A robot's right leg hangs from its hip pitch drive by this piece, the inner half of the thigh, made 500 times a year. Take the hip pitch axis in the joint plane with the outer half as datum, x down the thigh and z outboard. The drive's flange, 66 mm across with two 6 mm pins and six M6 threads on a 50 mm circle, ends at z = −11.5; round it stands the hip link, a ring of 102 mm bore and 126 mm outside that reaches z = −9.5, and a crank turns just outboard of the joint plane. At x = 204 the knee's spherical bearing has its 26 mm outer ring at z = −19.5 to −28.5. With y forward, the outer half has M4 threads at (62, 53.5), (122, 44.5), (80, −28), (134, −20.5) and (161, 0), and 4 mm dowels that stand 6 mm out of it at (92, 49) and (119, −21.5). The knee's cable, 5.5 mm thick, comes in from inboard at (96, −4), in a grommet for a 20 mm hole and a 3 mm wall. Loads are 123 N m about the hip axis, the same about the knee's, 71 N m sideways and 3.4 kN at the knee bearing; the shin's lever, a 14.5 mm radius boss 31 mm from the knee axis, must be stopped just past the straight leg.

The hip link leaves little room, and that shapes the top. A boss of 48 mm radius reaches through the link's ring to the flange, and the web behind it is 8.5 mm thick, 1 mm clear of the ring. Toward the leg the web is 92 mm wide, so 71 N m bends it to 71,000 / (92 × 8.5² / 6) = 64 MPa. In 7075 that leaves plenty for landings. Where the leg doesn't hang, the hub is thinned to 4 mm and pocketed.

The pins carry the hip's torque. The six M6 heads sink below the joint plane, out of the crank's way.

Below the hub the piece is a milled shell with a stepped floor and a pressed bearing seat at the knee. The last screw post, at x = 161, doubles as the knee's stop. At 123 N m the lever pushes on it with about 4.3 kN, so a 3 mm rib props it against the next post.

The model, in build123d:

```python
"""Right inner thigh."""

import math
from functools import cache
from types import SimpleNamespace as Sizes
from build123d import *

HIP_X = 95  # hip yaw and roll axes, from the middle
THIGH = 204
THIGH_X = 112
CLEAR = {2: 2.4, 2.5: 2.9, 3: 3.4, 4: 4.5, 5: 5.5, 6: 6.6}
COUNTERBORE = {2.5: 5.2, 3: 6, 4: 8, 5: 9.2, 6: 11}
LEAD_IN = 0.5
SLIP, PRESS = 0.04, 0.02  # off or on the shaft's diameter
SEAT_PRESS = 0.01  # on a dowel, and between a bearing's ring and a turned or ground seat
SLIDE, END_FLOAT = 0.02, 0.1  # the bearings at knee and ankle have one ring that slides, so that the leg opens by hand; behind those at the ankle
BEARINGS = {"6700": (10, 15, 4), "6801": (12, 21, 5), "6802": (15, 24, 5), "6001": (12, 28, 8), "GE15C": (15, 26, 12)}
SPHERICAL = Sizes(number="GE15C", ball=22, sunk=1.5)  # ISO 12240-1; its outer ring stands back from both faces
KNURL = Sizes(teeth=18, over=0.09, under=0.2, step=0.5, past=1.5, length=6)  # on the end of a sun's shank, from the diameter of its bore, which steps down this far past the rotor's bearing
LIP, FLANGE, PILOT = 2, 5, 2  # housing's lip over the bearing; flange's thickness; how deep a link takes the flange
BULKHEAD, BEARING_LIP, END_PLATE, BOARD_LAND, CAP_SKIN = 3, 0.8, 2.5, 2, 1.5
DRIVE_PIN_H = 3
LEG_BOARD = Sizes(d=82, t=1.6, screw_r=38, room=5.4, socket=(16, 5), socket_l=9, mouth=40, plug_l=16, cable=5.5, pins=(31.6, 6.5), hole=2, lead=1.6, lead_r=36.5, lead_pitch=3.2, amps=40,
                  magnet_d=26, probe=(33, 140), kind="Leg")


def drive_sizes(**given):
    """Adds the levels along the axis, from front to back. ring: pitch and outer diameter; suns: pitch diameter, width and planets of the output and the input stage."""
    s = Sizes(**given)
    s.ratio = round(math.prod(1 + s.ring[0] / sun for sun, width, planets in s.suns))
    s.face = s.nose_h + FLANGE - LIP - PILOT  # of the link on the flange
    s.lip = s.nose_h - LIP
    s.gear = s.lip - s.bearing[2]
    s.plate = s.gear - 2  # the output carrier's back
    s.thread = s.lip - s.plate - 0.5  # depth of the bolts' holes in it
    s.middle = s.plate - s.suns[0][1]  # the middle carrier's front
    s.planets = s.middle - 1  # the input stage's front
    s.wall = s.planets - s.suns[1][1] - 0.5
    s.split = s.wall - BULKHEAD / 2
    s.knurl = s.wall - BEARING_LIP - BEARINGS[s.rotor_bearing][2] - KNURL.past
    s.coil = s.wall - BULKHEAD - 1
    s.stack = s.coil - (s.motor.length - s.motor.stack) / 2
    s.end = s.coil - s.motor.length - 1
    s.mouth = s.end - 1
    s.cap_h = BOARD_LAND + s.board.t + s.board.room + CAP_SKIN
    s.back = s.end - END_PLATE - s.cap_h
    return s


LEG = drive_sizes(
    name="Leg", kind="Leg", d=125, waist=120, nose_d=102, nose_h=10, bearing=(60, 90, 13), flange_d=66, gear_d=104, ring=(78, 86), module=0.65, suns=((26, 6, 5), (19.5, 3.5, 3)), shank=10, stem=3,
    motor=Sizes(d=100, stack=15, length=27, gap_d=75, bore=62, rim=2.5, slots=24, poles=28, rated=2.4, peak=6.7, rpm=2700, grams=(505, 177)),
    rotor_bearing="6802", board=LEG_BOARD, throat=96, coil_r=41, lead_hole=12, dome=(76, 3.5), cap_bore=105, spokes=5, windows=(25.5, 18), hollow=36,
    mount=Sizes(m=5, r=56.5, angles=range(15, 360, 30), used=(45, 75, 135, 225, 285, 315), depth=9),
    bolts=Sizes(m=6, r=25, angles=range(30, 360, 60)), pins=Sizes(d=6, angles=(0, 180)), centre=(4, 10),
    gear_screws=Sizes(m=3, r=48, angles=range(30, 360, 60), length=25), cap_screws=Sizes(m=3, r=57, angles=range(15, 360, 30), length=45, sunk=3))
ROLL_LINK = Sizes(disc_r=48, disc_t=9, t=15, ring_r=63, neck=28, blend=8.5, sunk=8, rim_holes=Sizes(d=4.5, depth=5, angles=(-45, 0, 45, 135, 180, 225)), hollow=(2.5, 10))
HUB_R, KNEE_R, LEDGE = 68, 24, 0.4
THIGH_FRONT, THIGH_HOLLOW = (THIGH + 8, -36, 12), (92, 27, 70)  # corners of the side outline, with their radii
THIGH_INNER_FACE = [(-80, -42), (75, -42, 200), (240, -30)]
THIGH_SHELL = Sizes(wall=2.2, edge=4, inner_edge=8, plate=4, step_x=44, drum_gap=2, seat=35, seat_t=5, spigot=2.5, hub_hole=34, tool=5.2,
                    floors=((183, 35), (146, 37), (114, 39.5), (96, 42)), inner_floors=((184, -30.5), (148, -33.5), (112, -36.5)),
                    web=Sizes(r=56, t=8.5, half=46), boss_r=48, push_hole=4.5,  # the leg hangs on web and boss; through the holes at the knee a drift reaches the pin and the axle's web
                    hub_pocket=Sizes(inner_r=34, steps=((53, 5), (45.5, 9.5))),  # in the half of the hub that the leg doesn't hang on
                    wedge=Sizes(end=78, floor=48.3))  # a pocket in the outer half, beside the knee drive
THIGH_SCREWS = [(62, -53.5), (122, -44.5), (80, 28), (134, 20.5), (161, 0)]
KNEE_STOP = Sizes(r=5.5, rib=3)  # the inner half's last screw post stops the shin's lever just past the straight leg; a rib props it on the boss before it
THIGH_DOWELS = Sizes(d=4, length=12, at=[(92, -49), (119, 21.5)])  # they carry the shear between the halves
THIGH_CABLE_HOLES = Sizes(knee=(80, 0, 20), ankle=(158, 13, 13), hip=(96, 4, 20))  # x, y, diameter; the harness's end plugs pass them, and the grommets go in from outside
GROMMET = Sizes(lip=1, panel=3, barb=0.4, nose=1.5, slit=0.6, spot=2, twin=3.35)  # it grips its cable, and snaps into a wall that is spot-faced to its thickness
KNEE = Sizes(crank=31, start=26, bearing=SPHERICAL.number, seats=(-18, 22), slot=(-18, 17.5), slot_from=30, boss_r=20, tongue_r=17, tongue=(-7, 12), pin_boss=14.5, axle=(20, 18, 16.5), axle_bore=10, axle_web=3)


def cos(a):
    return math.cos(math.radians(a))


def sin(a):
    return math.sin(math.radians(a))


def polar(r, a):
    return r * cos(a), r * sin(a)


def ring(r, angles):
    return [polar(r, a) for a in angles]


FLIP = Rot(X=180)
PITCH_PAD = Pos(0, 0, HIP_X - ROLL_LINK.t / 2 + LEG.face - THIGH_X)


def outline(corners):
    """A face through corners (x, y), or (x, y, radius) where one is rounded."""
    points = [Vector(c[0], c[1]) for c in corners]
    ends, edges = [], []
    for before, at, after, corner in zip(points[-1:] + points[:-1], points, points[1:] + points[:1], corners):
        if len(corner) < 3:
            ends.append((at, at))
            continue
        a, b = (before - at).normalized(), (after - at).normalized()
        half = math.acos(a.dot(b)) / 2
        reach, middle = corner[2] / math.tan(half), (a + b).normalized() * (corner[2] / math.sin(half) - corner[2])
        ends.append((at + a * reach, at + b * reach))
        edges.append(Edge.make_three_point_arc(ends[-1][0], at + middle, ends[-1][1]))
    edges += [Edge.make_line(p[1], q[0]) for p, q in zip(ends, ends[1:] + ends[:1]) if (p[1] - q[0]).length > 1e-6]
    face = Face(Wire.combine(edges)[0])
    return face if face.normal_at().Z > 0 else -face


def disc(r, at=(0, 0)):
    return Pos(*at) * Face(Wire.make_circle(r))


def oblong(x0, x1, y0, y1, r=0):
    return outline([(x, y, r) if r else (x, y) for x, y in ((x0, y0), (x1, y0), (x1, y1), (x0, y1))])


def tangent(centre, r, point, way):
    """Where a line from point touches a circle; way, 1 or -1, picks the side."""
    dx, dy = point[0] - centre[0], point[1] - centre[1]
    x, y = polar(r, math.degrees(math.atan2(dy, dx) + way * math.acos(r / math.hypot(dx, dy))))
    return centre[0] + x, centre[1] + y


def inset(shape, by):
    return Face(shape.faces()[0].outer_wire().offset_2d(-by))


def milled(shape, r):
    """A pocket's outline with its corners rounded for a cutter of radius r."""
    return inset(inset(shape, r), -r)


def slab(shape, z0, z1, at=Location()):
    """A sketch, extruded from one height to another."""
    return [at * Solid.extrude(Pos(0, 0, z0) * face, (0, 0, z1 - z0)) for face in shape.faces()]


def pad(shape, z0, z1, at=Location()):
    add(slab(shape, z0, z1, at))


def pocket(shape, z0, z1, at=Location()):
    add(slab(shape, z0, z1, at), mode=Mode.SUBTRACT)


def keep(shape, z0, z1, at=Location()):
    add(slab(shape, z0, z1, at), mode=Mode.INTERSECT)


ACROSS = Location(Plane.XZ)  # sketches in x and z, extruded along -y


def chamfered(profile):
    """A turned profile of corners (r, z), or (r, z, chamfer), as plain points."""
    points = []
    for before, at, after in zip(profile[-1:] + profile[:-1], profile, profile[1:] + profile[:1]):
        for other in (before, after) if len(at) > 2 else ():
            share = at[2] / math.dist(at[:2], other[:2])
            points.append((at[0] + (other[0] - at[0]) * share, at[1] + (other[1] - at[1]) * share))
        if len(at) == 2:
            points.append(at)
    return points


def turned(profile):
    return Solid.revolve(Plane.XZ * outline(chamfered(profile)), 360, Axis.Z)


def tube(bore, d, z0, z1, chamfer=0):
    ends = [(d / 2, z, chamfer) if chamfer else (d / 2, z) for z in (z0, z1)]
    return turned([(bore / 2, z0), *ends, (bore / 2, z1)])


def plain(d, depth):
    return tube(0, d, -depth, 0)


def seat(d, depth, relief=None, lead=LEAD_IN):
    """A bore with a lead-in; relief (diameter, depth) clears a bearing's inner ring."""
    floor = [(relief[0] / 2, -depth), (relief[0] / 2, -depth - relief[1]), (0, -depth - relief[1])] if relief else [(0, -depth)]
    return turned([(0, 0), (d / 2 + lead, 0), (d / 2, -lead), (d / 2, -depth), *floor])


def counterbored(m, grip, above):
    """The head bears at z = 0."""
    return turned([(0, above), (COUNTERBORE[m] / 2, above), (COUNTERBORE[m] / 2, 0), (CLEAR[m] / 2, 0), (CLEAR[m] / 2, -grip), (0, -grip)])


def spots(points, z, way=1, at=Location()):
    """Places for holes and screws that enter at height z, from above (1) or from below (-1)."""
    return [at * Pos(x, y, z) * (Location() if way > 0 else FLIP) for x, y in points]


def cut(hole, places):
    add([place * hole for place in places], mode=Mode.SUBTRACT)


def flange_screws(s, at, grip, angles=None):
    return spots(ring(s.bolts.r, angles or s.bolts.angles), PILOT + grip, at=at)


def flange_holes(s, at, grip, above=0, angles=None):
    """A link's pilot, drive pin holes and screw holes for a drive's flange."""
    cut(seat(s.flange_d, PILOT), [at * FLIP])
    cut(seat(s.pins.d + 0.02, DRIVE_PIN_H + 1, lead=0.3), spots(ring(s.bolts.r, s.pins.angles), PILOT, -1, at))
    cut(counterbored(s.bolts.m, grip, above) if above else plain(CLEAR[s.bolts.m], grip), flange_screws(s, at, grip, angles))


@cache
def thigh_outline():
    front, back = tangent((0, 0), HUB_R, THIGH_FRONT, -1), tangent((0, 0), HUB_R, THIGH_HOLLOW, 1)
    return disc(HUB_R) + outline([(0, 0), front, THIGH_FRONT, (THIGH + KNEE_R + 5, KNEE_R, 25), THIGH_HOLLOW, back])


def sculpted(shape, heights, edge):
    """A link's side outline, raised to a face that follows heights, with its rim rounded."""
    way = math.copysign(1, heights[0][1])
    with BuildPart() as part:
        pad(shape, 0, way * 80)
        keep(outline([(heights[0][0], 0), *heights, (heights[-1][0], 0)]), -100, 100, ACROSS)
        walls = [f for f in part.faces() if abs(f.normal_at().Z) < 1e-6]
        fillet([e for f in walls for e in f.edges() if min(way * v.Z for v in e.vertices()) > 1], edge)
    return part.part


def room(shape, wall, bosses, tool):
    return milled(inset(shape, wall) - [disc(r, p) for p, r in bosses], tool)


def terraces(hollow, start, floors, tool, island=None):
    """Deeper floors in a room, each from start to its own end, and a ledge in from the one before."""
    for i, (end, z) in enumerate(floors):
        shape = milled((inset(hollow, LEDGE * (i + 1)) & oblong(start + LEDGE * i, end, -100, 100)).faces().sort_by(SortBy.AREA)[-1], tool)
        pocket(shape - island if island else shape, 0, z)


def knee_opening():
    """Where the shin's tongue and the rod's eye leave the thigh."""
    return outline([(THIGH - KNEE.slot_from, -60), (THIGH + 40, -60), (THIGH + 40, 60), (THIGH - 46, 60), (THIGH - 46, 19), (THIGH - 20, 0), (THIGH - KNEE.slot_from, -20)])


def bearing_seat(number, x, z, way):
    """A spherical bearing's outer ring is pressed in, a ball bearing's slides."""
    d, outer, width = BEARINGS[number]
    fit, sunk = (-PRESS, SPHERICAL.sunk) if number == SPHERICAL.number else (SLIDE, -END_FLOAT / 2)
    cut(seat(outer + fit, width - sunk, (outer - 6, sunk + 0.6)), spots([(x, 0)], z, way))


def dowel_holes(dowels, way):
    """Tight in the half above the parting (-1), free in the one below (1)."""
    cut(seat(dowels.d + (PRESS if way > 0 else -SEAT_PRESS), dowels.length / 2 + 1), spots(dowels.at, 0, way))


def grommet_hole(hole, floor):
    x, y, d = hole
    way = math.copysign(1, floor)
    pocket(disc(d / 2, (x, y)), floor - way, way * 80)
    pocket(disc(d / 2 + GROMMET.spot, (x, y)), floor + way * GROMMET.panel, way * 80)


THIGH_SCREW_GRIP = 12
PITCH_BOLT_GRIP = 4.5  # the heads lie below the knee crank's pin


@cache
def make_left_inner_thigh():
    t, drum = THIGH_SHELL, LEG.d / 2 + THIGH_SHELL.drum_gap
    hub, post, rib = disc(drum) + oblong(-100, t.step_x, -100, 100), THIGH_SCREWS[4], Vector(THIGH_SCREWS[3]) - Vector(THIGH_SCREWS[4])
    stop = disc(KNEE_STOP.r - LEDGE, post) + Pos(*post) * Rot(Z=math.degrees(math.atan2(rib.Y, rib.X))) * oblong(0, rib.length, LEDGE - KNEE_STOP.rib / 2, KNEE_STOP.rib / 2 - LEDGE)
    with BuildPart() as part:
        add(sculpted(thigh_outline(), THIGH_INNER_FACE, t.inner_edge))
        pocket(hub, -60, -t.web.t)
        pocket(milled(hub - disc(t.web.r) - oblong(0, 100, -t.web.half, t.web.half), t.tool), -t.web.t, -t.plate)
        pad(disc(t.boss_r), PITCH_PAD.position.Z, -t.plate)
        pad((disc(HUB_R - t.wall - SLIP / 2) - disc(HUB_R - t.wall - 3)) & oblong(-100, 0, -100, 100), 0, t.spigot)
        hollow = room(thigh_outline(), t.wall - LEDGE, [(p, 6) for p in THIGH_SCREWS[:4]] + [(p, 5) for p in THIGH_DOWELS.at], t.tool)
        terraces(milled(hollow - stop, t.tool), drum + t.wall, ((300, KNEE.seats[0]), *t.inner_floors), t.tool)
        for i, (r, depth) in enumerate(t.hub_pocket.steps):
            pocket(milled((disc(r) - disc(t.hub_pocket.inner_r + LEDGE * i)) & oblong(-100, -LEDGE * i, -100, 100), t.tool), -depth, 0)
        pocket(knee_opening(), KNEE.slot[0], 0)
        bearing_seat(KNEE.bearing, THIGH, KNEE.seats[0], 1)
        flange_holes(LEG, PITCH_PAD, PITCH_BOLT_GRIP, 12)
        pocket(disc(t.hub_hole / 2), -60, 0)
        pocket(Compound([disc(t.push_hole / 2, (THIGH + x, y)) for x, y in ((0, 0), polar(KNEE.crank, 210 + KNEE.start))]), -60, 0)
        cut(counterbored(4, THIGH_SCREW_GRIP, 40), spots(THIGH_SCREWS, -THIGH_SCREW_GRIP, -1))
        dowel_holes(THIGH_DOWELS, 1)
        grommet_hole(THIGH_CABLE_HOLES.hip, t.inner_floors[2][1])
    return part.part


result = mirror(make_left_inner_thigh(), Plane.XZ)
```
